Every leg joint of a motion platform has an eye that rocks on a hardened pin between two cheeks. One bush enters the eye from each side; this is that bush.

Datum: the eye's side face.

- Eye: bore 26 mm, 24 mm thick, shared by two equal bushes.
- Pin: ground to 19.96 mm; it does not turn.
- Cheek: its face is 1.5 mm from the eye when centred, with a round end of 42 mm diameter about the pin. Eye and cheek must not rub on each other.
- Load: 6.4 kN peak and 2.6 kN rated on the two bushes together, reversing, with slow rocking through tens of degrees.
- No greasing in service; dry, dusty rooms.
- 1,200 a year.

No greasing and slow rocking point to oil-impregnated sintered bronze, turned from bar. Seat, bore and flange are cut in one chucking, so the bore stays true to the seat.

The seat is 11.5 mm long, so two bushes leave 1 mm between them in the eye and each can press fully home. Outside it is Ø26.06 for a firm press. That closes the bore by about 0.05 mm, so I turn it to 20.05. It ends near 20.00, with 0.04 mm of play on the pin.

The flange is the thrust washer. At 1.4 mm thick it leaves 0.1 mm to the cheek on each side, and at Ø43 it covers the cheek's whole round end. The bore runs on through the flange, but there its mouth is bevelled and no press closes it, so I count only the 11.5 mm in the eye: 3,200 / (20 × 11.5) = 14 MPa at peak. That is about the most that handbooks allow this bronze in motion, with nothing to spare, so it will do for short peaks only. At the rated load it is 1,300 / (20 × 11.5) = 5.7 MPa, which is modest.

The part in build123d (millimetres):

```python
"""Pin bush. Oil-impregnated, so the pin needs no greasing; its flange is the thrust washer between eye and cheek."""

from build123d import *

LEAD_IN = 0.5
PIN_BUSH_FIT = (0.06, 0.05)
EYE_BORE = 26
PIN_D = 20
BUSH_L, BUSH_FLANGE_D, BUSH_FLANGE_T = 11.5, 43, 1.4  # length


def half_section(*points):
    """A profile of (radius, z) to be turned about Z."""
    with BuildSketch(Plane.XZ) as section:
        with BuildLine():
            Polyline(*points, close=True)
        make_face()
    return section.sketch


r, b, f = (EYE_BORE + PIN_BUSH_FIT[0]) / 2, (PIN_D + PIN_BUSH_FIT[1]) / 2, BUSH_FLANGE_D / 2
with BuildPart() as bush:
    revolve(half_section((b, -BUSH_L), (r - LEAD_IN, -BUSH_L), (r, LEAD_IN - BUSH_L), (r, 0), (f, 0), (f, BUSH_FLANGE_T),
                         (b + LEAD_IN, BUSH_FLANGE_T), (b, BUSH_FLANGE_T - LEAD_IN)), Axis.Z)

result = bush.part
```
